- Closes the top of a floating gas bell. The bell's weight must hold the hydrogen under it at 0.03 bar.
- Datum: the bell's axis; x runs along one of its four guide arms.
- Skirt below: Ø3,110, wall 6, 1.47 t. When the bell is empty, the skirt's lower edge stands 302 above the tank's floor.
- In the middle, a guide sleeve of Ø220 passes through.
- A vent valve with a stub of Ø33.7 stands at x −480, y 330.
- On top: four radial ribs and four arms, 45° apart, welded to this part but not to the sleeve. The ribs begin 150 from the axis. Each arm stands 76 to one side of its radius, anticlockwise seen from above.
- All of the bell but this part weighs 1.83 t.
- Loads: the gas from below; and, when the bell is empty and rests on its sleeve, the skirt hanging from the rim.
- Outdoors, with damp gas inside.
- 20 a year.

Here weight is wanted, and it sets the thickness. 0.03 bar on the 7.54 m² inside the skirt is 22.6 kN, or 2.3 t. The rest of the bell weighs 1.83 t, so the roof should bring about 0.48 t. Over 7.56 m² of steel that is 8 thick.

Against the gas a flat disc is enough, because ribs stiffen it from above. The largest circle between two of them has a radius of 455. With its edge held, the gas bends it to 0.75 × 0.003 × 455² / 8² = 7.3 MPa. When the empty bell rests on its sleeve, the ribs must bring the skirt's weight inward; but neither they nor the arms are joined to the sleeve, and the plate close to it is too weak. A disc held there, with the skirt's 14.4 kN on its rim, is bent by 0.46 × 14,400 = 6,600 N·mm per mm, which gives 6 × 6,600 / 8² = 620 MPa. S235 yields at 235, so even half of that would be too much. So the designer of the tank's floor is asked to weld four steel blocks on it, 100 square and 305 high, centred under the skirt and below the arms. The skirt then lands 3 before the sleeve does, and no longer hangs from the roof. What still bends the plate is the 0.36 t of sleeve, ribs, arms and fittings, and its own 0.48 t. Even with all the 0.36 t hung at the sleeve, that gives 6 × (0.46 × 3,500 + 0.1 × 4,700) / 8² = 195 MPa, and the sleeve lands too once the roof has sagged by 3. Until the blocks are there, the bell must not be set down in the tank, because the roof alone doesn't bear the hanging skirt.

Mild steel S235, cut from plate and painted, gives this weight cheaply. The disc is as wide as the skirt, Ø3,110, and is welded on its edge. The two holes are 0.2 wider than sleeve and stub, so that both can be welded gas-tight.

The part in FreeCAD (millimetres):

```python
"""Bell roof."""

import FreeCAD as App
import Part
from FreeCAD import Vector

WELD_GAP = 0.2  # a hole is so much wider than the pipe that is welded into it
DN25 = (33.7, 3, 70)
BELL_D = 3110
BELL_ROOF_T = 8
BELL_SLEEVE_D = 220
BELL_VENT_AT = (-480, 330)


def drill(shape, holes, z, depth):
    """Upright holes (x, y, d) from z upward."""
    for x, y, d in holes:
        shape = shape.cut(Part.makeCylinder(d / 2, depth, Vector(x, y, z)))
    return shape


d = BELL_D
thickness = BELL_ROOF_T
holes = [(0, 0, BELL_SLEEVE_D + WELD_GAP), (*BELL_VENT_AT, DN25[0] + WELD_GAP)]

roof = Part.makeCylinder(d / 2, thickness)
result = drill(roof, holes, 0, thickness)
Part.show(result)
```
